Design the left hand of a child-sized humanoid robot: 2,000 a year. It doesn't grip or move. It should look like a relaxed hand, take knocks against furniture, and let a 2 kg tool be strapped round its palm.

All distances run along the forearm from the wrist joint. The forearm ends at 112 mm in an oval of about 42 x 39 mm. Out of it comes an aluminium plate, 4 mm thick, on the centre plane. It is 32 mm wide there and 48 near its end at 180 mm, with a 12 mm hole at 135 and a 14 mm hole at 162. The hand is carried by this plate alone. The strap sits at 152 mm. With the arm hanging, the palm faces the body and the thumb points forward.

Knocks and a strap both suit solid rubber, moulded straight round the plate. It flows through the two holes and joins up, so the strap's pull doesn't rest on the bond alone.

The wrist starts 0.5 mm from the forearm and measures 50 x 44 mm, a little larger than the oval, so the end of the shell is hidden. The palm grows to 84 mm wide and 27 thick at 176 mm, with about 11 mm of rubber over each face of the plate.

Four fingers, 18.8 mm wide with about 2 mm between them, end between 234 and 250 mm. They curl toward the body, up to 45 mm at the longest tip. The mould parts along that same curve, and every section narrows away from it to both sides, so the hand comes out in spite of the curl. The thumb is one piece with the palm.

CAD program (CadQuery, mm):

```python
"""Left hand."""

import math
import cadquery as cq

CLEAR = {2: 2.4, 2.5: 2.9, 2.9: 3.2, 3: 3.4, 4: 4.5}


def polar(r, angle):
    return cq.Vector(r * math.cos(math.radians(angle)), r * math.sin(math.radians(angle)), 0)


def both(*spots):
    """Each (x, y, ...) and its mirror image across X."""
    return [(x, s * y, *rest) for x, y, *rest in spots for s in (1, -1)]


def last_below(values, s):
    """Index of the last of some rising values that is not above s."""
    return sum(v <= s for v in values) - 1


def outline(sketch, circles):
    """The taut line round some circles (x, y, radius), drawn on a workplane."""
    mx, my = (sum(c[i] for c in circles) / len(circles) for i in (0, 1))
    rim = [(cq.Vector(x, y, 0), r) for x, y, r in sorted(circles, key=lambda c: math.atan2(c[1] - my, c[0] - mx))]
    pairs = list(zip(rim, rim[1:] + rim[:1]))
    normals = [math.degrees(math.atan2((b - a).y, (b - a).x) - math.acos((ra - rb) / (b - a).Length)) for (a, ra), (b, rb) in pairs]
    start = rim[0][0] + polar(rim[0][1], normals[0])
    sketch = sketch.moveTo(start.x, start.y)
    for (_, (b, rb)), n, following in zip(pairs, normals, normals[1:] + normals[:1]):
        sweep = (following - n) % 360
        p, q, r = (b + polar(rb, n + sweep * k / 2) for k in range(3))
        sketch = sketch.lineTo(p.x, p.y).threePointArc((q.x, q.y), (r.x, r.y))
    return sketch.close()


LEAN = math.tan(math.radians(1.5))  # at the parting every sculpted wall leans inward


def arch(x, y0, y1, top, n, foot, slope):
    """Half a section across X: y0 to y1 wide at height foot, reaching to top. n: 2 an ellipse, 3 full, 6 nearly square."""
    y, half, high = (y0 + y1) / 2, (y1 - y0) / 2, top - foot
    lean = min(slope * abs(high), 0.6 * half)
    turns = [k * math.pi / 200 for k in range(201)]
    rise = [abs(math.sin(t)) ** (2 / n) if 0 < k < 200 else 0 for k, t in enumerate(turns)]
    fine = [(y + (half - lean * r) * math.copysign(abs(math.cos(t)) ** (2 / n), math.cos(t)), foot + high * r) for t, r in zip(turns, rise)]
    run = [0]
    for a, b in zip(fine, fine[1:]):
        run.append(run[-1] + math.dist(a, b))
    marks = [(last_below(run, s), s) for s in (run[-1] * k / 16 for k in range(1, 16))]
    between = [[u + (v - u) * (s - run[i]) / (run[i + 1] - run[i]) for u, v in zip(fine[i], fine[i + 1])] for i, s in marks]
    ways = [cq.Vector(0, -lean, way * high).normalized() * (run[-1] / 16) for way in (1, -1)]
    points = [cq.Vector(x, *p) for p in (fine[0], *between, fine[-1])]
    return cq.Edge.makeSpline(points, tangents=ways, parameters=list(range(17)), scale=False)


def rounded(row, depth):
    """Rows that close an end as a dome over depth."""
    x, y0, y1, z0, z1, n, mid = row
    y, out = (y0 + y1) / 2, []
    for f in (0.12, 0.2, 0.3, 0.4, 0.5, 0.6, 0.7, 0.8, 0.87, 0.93, 0.97, 0.99, 1):
        out.append((x - depth * (1 - math.sqrt(1 - f * f)), y + (y0 - y) * f, y + (y1 - y) * f, mid + (z0 - mid) * f, mid + (z1 - mid) * f, n, mid))
    return out[::-1]


def even(rows):
    """Rows at even steps, on curves that pass through the given ones and never overshoot them."""
    steps = [math.hypot(b[0] - a[0], max(abs(v - u) for u, v in zip(a[1:5], b[1:5]))) for a, b in zip(rows, rows[1:])]
    rates = [[(v - u) / h for u, v in zip(a, b)] for a, b, h in zip(rows, rows[1:], steps)]
    slopes = [rates[0], *([2 * p * q / (p + q) if p * q > 0 else 0 for p, q in zip(a, b)] for a, b in zip(rates, rates[1:])), rates[-1]]
    out, count = [], min(max(len(rows) + 6, round(sum(steps) / 14)), 30)
    for i in range(count):
        s, k = i * sum(steps) / (count - 1), 0
        while k < len(steps) - 1 and s > steps[k]:
            s, k = s - steps[k], k + 1
        t, h = s / steps[k], steps[k]
        out.append([(1 + 2 * t) * (1 - t) ** 2 * a + t * (1 - t) ** 2 * h * p + t * t * (3 - 2 * t) * b + t * t * (t - 1) * h * q for a, b, p, q in zip(rows[k], rows[k + 1], slopes[k], slopes[k + 1])])
    return out


def body(rows, at, end=None):
    """A smooth solid along X through rows (x, y0, y1, z0, z1, n, mid).
    end: the depth of a dome that closes the far end."""
    rows = [(*r[:6], r[6] if len(r) > 6 else 0) for r in rows]
    if end:
        rows = rows[:-1] + rounded(rows[-1], end)
    rows, sections = even(rows), []
    for k, (x, y0, y1, z0, z1, n, mid) in enumerate(rows):
        before, after = rows[max(k - 1, 0)], rows[min(k + 1, len(rows) - 1)]
        slope = max(abs((after[i] - before[i]) / (after[0] - before[0])) for i in (1, 2))
        steep = LEAN * min(math.hypot(1, slope), 4)
        below, above = (arch(x, y0, y1, top, n, mid, steep) for top in (z0, z1))
        sections.append(cq.Wire.assembleEdges([above, below]).moved(cq.Location(at)))
    return cq.Solid.makeLoft(sections)


FOREARM_AT = cq.Plane(origin=(0, 0, 0), xDir=(1, 0, 0), normal=(0, 1, 0))
WRIST_END = 112
HAND_CORE_T = 4  # a plate inside the rubber hand
HAND_SCREWS = (88, 102)
HAND_CORE = [*both((84, 8, 4)), *both((172, 16, 8))]
HAND_CORE_HOLES = [(x, 0, CLEAR[3] + 0.6) for x in HAND_SCREWS] + [(135, 0, 12), (162, 0, 14)]


def make_hand_core():
    core = outline(cq.Workplane(FOREARM_AT).workplane(offset=-HAND_CORE_T / 2), HAND_CORE)
    for x, y, d in HAND_CORE_HOLES:
        core = core.moveTo(x, y).circle(d / 2)
    return core.extrude(HAND_CORE_T)


CURL = ((-900, 0), (184, 0), (203, -4), (219, -12), (234, -25), (251, -46), (900, -46))
PALM = [(WRIST_END + 0.5, -25, 25, -22, 22, 2.3), (128, -29, 29, -20, 20, 2.4), (152, -38, 38, -17, 18, 2.8), (176, -42, 42, -13, 14, 3.2), (200, -42, 42, -13, 11, 3.2, -2)]
FINGERS = ((-31.5, 244), (-10.5, 250), (10.5, 246), (31, 234))  # across, tip
THUMB = [(130, -26, -4, -11, 11, 2), (146, -50, -19, -13, 13, 2), (162, -66, -39, -11, 11, 2), (188, -78, -56, -9.5, 9.5, 2)]


def curl(x):
    k = last_below([p[0] for p in CURL], x)
    (a, u), (b, v) = CURL[k], CURL[k + 1]
    return u + (v - u) * (x - a) / (b - a)


def hand_outside():
    hand = cq.Workplane(obj=body(PALM, FOREARM_AT, end=16))
    hand = hand.union(body(THUMB, FOREARM_AT, end=12).moved(cq.Location((0, 0.6, 0))), clean=False)
    for y, tip in FINGERS:
        stations = (174, 190, (190 + tip - 12) / 2, tip - 12, tip - 6, tip - 2, tip)
        rows = []
        for x, f in zip(stations, (1, 1, 1, 0.96, 0.82, 0.52, 0.2)):
            high = 9 + (x - 174) / 16
            rows.append((x, y - 9.4 * f, y + 9.4 * f, curl(x) - high * f, curl(x) + high * f, 2.2, curl(x)))
        hand = hand.union(body(rows, FOREARM_AT).moved(cq.Location((0, -0.6, 0))), clean=False)
    return hand


def make_left_hand():
    return hand_outside().cut(make_hand_core(), clean=False)


result = make_left_hand()
```
